- A folding handle, one of a facing pair, for carrying a loaded rack with a gloved hand.
- Datum, mm: hinge axis and mid-width, folded flat; x towards the grip, z up.
- Hinge: 3 mm pins on the axis, exposed from 40 to 49 either side of mid-width.
- Block between the legs: 80 wide, to x 33, top z 3.5. Outer rims stand 98 apart.
- Floors: z -3.5 under the legs, z -3 under the grip. The grip's bay runs from x 33 to 64.2. A channel 40 wide at mid-width, floor z -3.5, cuts through block and bay and runs on to x 86.2.
- Folded, nothing may pass z 3.5, and a fingertip must be able to lift it.
- Raised, finger room is at least 70 x 30 above the block.
- Load: 40 N on one handle, factor three against bending.
- Wiped, washed, 80 °C oven. 3,000 a year.

Between the bay floor and the top there is 6.5 mm, so 6 mm plate fits with 0.5 to spare. I cut the outline from 6061-T6 by laser, then mill the heels and bevel and drill the 3.1 eyes.

The handle is 96 wide with 7.5 mm legs, which leaves 0.5 beside the block and 1 beside each rim. R3 heels turn 0.5 clear of the floor. A reach of 55 leaves 9.2 mm of bay, tight for a gloved fingertip, but 31.2 mm in the channel at mid-width, and there a 3 mm bevel under the grip's outer edge lets it in.

Four R12 scallops at 19 mm spacing take the fingers, with R5 ridges between them. The opening is 81 wide and, upright, 38.6 high above the block at the ridges. The grip is 10 mm deep at its thinnest. Even the mid-span moment of 885 N·mm on that section's 79 mm³ gives 11 MPa, far inside the factor of three.

CAD program (build123d, mm):

```python
"""Handle."""

from math import sqrt
from build123d import *

BEAM_Y = 30
BEAM_W = 20
BEAM_OUT = BEAM_Y + BEAM_W / 2
HANDLE_W, HANDLE_T, REACH, HANDLE_R, LEG_PLAY = 96, 6, 55, 12, 0.5
GRIP_W, FINGERS, FINGER_R, CUSP_R = 10, 4, 12, 5  # finger scallops
LIFT_BEVEL = 3  # lets a fingertip under the folded grip
HEEL = HANDLE_T / 2
EYE_D = 3.1
LEG_W = HANDLE_W / 2 - BEAM_OUT - LEG_PLAY


def handle_outline():
    window, finger_x = HANDLE_W - 2 * LEG_W, REACH - GRIP_W - FINGER_R
    step = (window - 2 * FINGER_R) / (FINGERS - 1)
    cusp = sqrt((FINGER_R + CUSP_R) ** 2 - (step / 2) ** 2)
    with BuildSketch() as outline:
        with Locations((-HEEL, 0)):
            Rectangle(HEEL + REACH, HANDLE_W, align=(Align.MIN, Align.CENTER))
        fillet(outline.vertices().group_by(Axis.X)[-1], HANDLE_R)
        with BuildLine():  # hand hole: scallops with round cusps between them
            at = Polyline((finger_x, window / 2), (-HEEL, window / 2), (-HEEL, -window / 2), (finger_x, -window / 2)) @ 1
            x, half = finger_x + cusp * FINGER_R / (FINGER_R + CUSP_R), step / 2 * CUSP_R / (FINGER_R + CUSP_R)
            for y in [(i - FINGERS / 2) * step for i in range(1, FINGERS)]:
                RadiusArc(at, (x, y - half), -FINGER_R)
                at = (x, y + half)
                RadiusArc((x, y - half), at, CUSP_R)
            RadiusArc(at, (finger_x, window / 2), -FINGER_R)
        make_face(mode=Mode.SUBTRACT)
    return outline.sketch


outline = handle_outline()
with BuildPart() as handle:
    extrude(outline, amount=HANDLE_T / 2, both=True)
    with BuildSketch(Plane.XZ):  # round heels, eyes, and the bevel under the grip
        Rectangle(HEEL, HANDLE_T, align=(Align.MAX, Align.CENTER))
        Circle(HEEL, mode=Mode.SUBTRACT)
        Circle(EYE_D / 2)
        with Locations((REACH, -HANDLE_T / 2)):
            Polygon((0, 0), (0, LIFT_BEVEL), (-LIFT_BEVEL, 0), align=None)
    extrude(amount=HANDLE_W / 2, both=True, mode=Mode.SUBTRACT)

result = handle.part
```
